This piece joins two braked joints of a surgical stand whose axes cross at right angles. Datum: the crossing point; x forward along the swivel axis, y left along the tilt axis.

- Swivel: a hub flange 58 mm across, front face at x = -61, with eight M4 screws from the front on a 45 mm circle, the first at y = 22.5. The housing behind ends at x = -66. A fixed 8 mm stop, at y = 41.5 in mid-range, reaches x = -58.2; range ±60°.
- Tilt: a 95 mm bearing, 15 mm wide, outer face at y = -56, over a 4 mm reducer flange. Eight M4 screws on an 83 mm circle, the first at x 29.3, z 29.3 with the tilt's fixed stop on it, clamp both and end at y = -26.6. Reducer, brake and balancer, 74 mm across, run on to y = 46.
- Two M3 screws, at x 17, z -41 and x -42, z 42, hold a cover on the left.
- A 3 mm lead comes through the swivel hub.
- Each joint slips at 120 N m. Wiped with disinfectant. 80 a year.

Two bearing axes must cross squarely, so both seats belong in one piece: an L milled from 6061-T6 in three set-ups.

The back leg is a 10 mm flange, 1 mm clear of the housing. It has the hub's pilot, eight clearance holes, a 16 mm way for the lead and the arc slot for the stop.

The side leg is an ear of 54 mm radius round the 95 mm bearing seat, which leaves a 6.5 mm wall. The seat is 19 mm deep for bearing and reducer flange, and a 75 mm bore lets the 74 mm units pass through.

The ear's thickness is squeezed from both sides. The tilt screws end 29.4 mm deep, while the nearest swivel screw head begins 30 mm from the ear's outer face. At 29.5 mm the threads are held over 10.4 mm and the head stays 0.5 mm clear. The cover's two M3 threads are in the ear's inner face.

CAD program (build123d, mm):

```python
"""Wrist."""

import math
from build123d import *

X, Y, Z = Vector(1, 0, 0), Vector(0, 1, 0), Vector(0, 0, 1)
CUT, LEAD_IN = Mode.SUBTRACT, 0.8
PITCH = {2.5: 0.45, 3: 0.5, 4: 0.7, 5: 0.8, 6: 1, 8: 1.25, 12: 1.75}  # ISO coarse threads
CLEAR = {2.5: 2.9, 3: 3.4, 4: 4.5, 5: 5.5, 6: 6.6, 8: 9}


def polar(radius, angle, z=0):
    return Vector(radius * math.cos(math.radians(angle)), radius * math.sin(math.radians(angle)), z)


def around(radius, count, z=0, start=0):
    return [polar(radius, start + k * 360 / count, z) for k in range(count)]


SWIVEL_X = -66
WRIST_R = 54
WRIST_Y = 56
WRIST_FLANGE = 10
EAR_T = 29.5  # the wrist's ear stays clear of the heads of the swivel hub's screws
WRIST_COVER_SCREWS = [(17, -41), (-42, 42)]
BEARING_D = 95
BEARING_W = 15
INNER_PCD = 45
OUTER_PCD = 83
RING_SCREWS = 8
BRAKE_D = 74
REDUCER_FLANGE = 4
SEAT_Z = -BEARING_W - REDUCER_FLANGE
HUB_D = 58
HUB_T = 5
WEB_Z = 11
RING_SINK, STOP_D, STOP_L = 4.4, 8, 10  # the stop sleeve fills one counterbore of the outer ring, which takes its shear
RANGES = {"shoulder": (-90, 90), "elbow": (-90, 90), "swivel": (-60, 60), "tilt": (10, 80)}


def outline(points, plane=Plane.XY):
    """A closed sketch through (x, y) or (x, y, corner radius)."""
    with BuildSketch() as sketch:
        with BuildLine():
            Polyline(*(p[:2] for p in points), close=True)
        make_face()
        for p in points:
            if len(p) > 2:
                fillet(sketch.vertices().sort_by_distance((*p[:2], 0))[0], p[2])
    return plane * sketch.sketch


def front(points, x0, x1, mode=Mode.ADD):
    """An outline in y, z, extruded from x0 to x1."""
    extrude(outline(points, Plane.YZ.offset(x0)), x1 - x0, X, mode=mode)


def boss(points, way, d, length, mode=Mode.ADD):
    with Locations(*(Plane(Vector(p), z_dir=way) for p in points)):
        Cylinder(d / 2, length, align=(Align.CENTER, Align.CENTER, Align.MIN), mode=mode)


def drilled(points, way, d, depth):
    boss(points, way, d, depth, CUT)


def tapped(points, way, size, depth):
    """Blind threads; the core hole goes three pitches deeper."""
    drilled(points, way, size, depth)
    drilled(points, way, size - PITCH[size], depth + 3 * PITCH[size])


def bored(point, way, d, depth):
    """A bore with its lead-in chamfer."""
    drilled([point], way, d, depth)
    with Locations(Plane(Vector(point), z_dir=way)):
        Cone(d / 2 + LEAD_IN, d / 2, LEAD_IN, align=(Align.CENTER, Align.CENTER, Align.MIN), mode=CUT)


def at_y(y, points):
    return [Vector(x, y, z) for x, z in points]


def on(plane, points):
    return [plane.from_local_coords(Vector(p)) for p in points]


def bearing_seat(joint, depth, thread=12, proud=0):
    """The fixed side of a joint: H7 seat, room for the brake, threads for the outer ring. proud: how far the bearing stands out."""
    bored(joint.offset(-proud).origin, -joint.z_dir, BEARING_D, -SEAT_Z - proud)
    drilled([joint.origin], -joint.z_dir, BRAKE_D + 1, depth)
    tapped(on(joint, around(OUTER_PCD / 2, RING_SCREWS, SEAT_Z)), -joint.z_dir, 4, thread)


def hub_seat(joint, name, web=WEB_Z):
    """The moving side of a joint: pilot for the hub, screw holes, cable way, and the arc slot that ends the range."""
    bored(joint.offset(1).origin, joint.z_dir, HUB_D, HUB_T - 1)
    drilled([joint.origin], joint.z_dir, 16, web)
    drilled(on(joint, around(INNER_PCD / 2, RING_SCREWS)), joint.z_dir, CLEAR[4], web)
    half = (RANGES[name][1] - RANGES[name][0]) / 2 - 0.6
    with BuildSketch(joint) as slot:
        with BuildLine(mode=Mode.PRIVATE):
            arc = CenterArc((0, 0), OUTER_PCD / 2, -half, 2 * half)
        SlotArc(arc, STOP_D + 1)
    extrude(slot.sketch, STOP_L - RING_SINK + 2.7, joint.z_dir, mode=CUT)


TILT_JOINT = Plane((0, -WRIST_Y, 0), X + Z, -Y)
WRIST_BACK = SWIVEL_X + 1 + WRIST_FLANGE


def wrist_barrel(back, r, y0, y1, mode=Mode.ADD):
    with BuildSketch(Plane.XZ.offset(-y0)) as shape:
        with BuildLine():
            Polyline((0, r), (back, r), (back, -r), (0, -r))
            ThreePointArc((0, -r), (r, 0), (0, r))
        make_face()
    extrude(shape.sketch, y1 - y0, Y, mode=mode)


with BuildPart() as wrist:
    wrist_barrel(SWIVEL_X + 1, WRIST_R, -WRIST_Y, EAR_T - WRIST_Y)
    front([(-WRIST_Y, -WRIST_R), (WRIST_Y, -WRIST_R, 20), (WRIST_Y, WRIST_R, 20), (-WRIST_Y, WRIST_R)], SWIVEL_X + 1, WRIST_BACK)
    hub_seat(Plane.YZ.offset(SWIVEL_X), "swivel")
    bearing_seat(TILT_JOINT, EAR_T)
    tapped(at_y(EAR_T - WRIST_Y, WRIST_COVER_SCREWS), -Y, 3, 7)

result = wrist.part
```
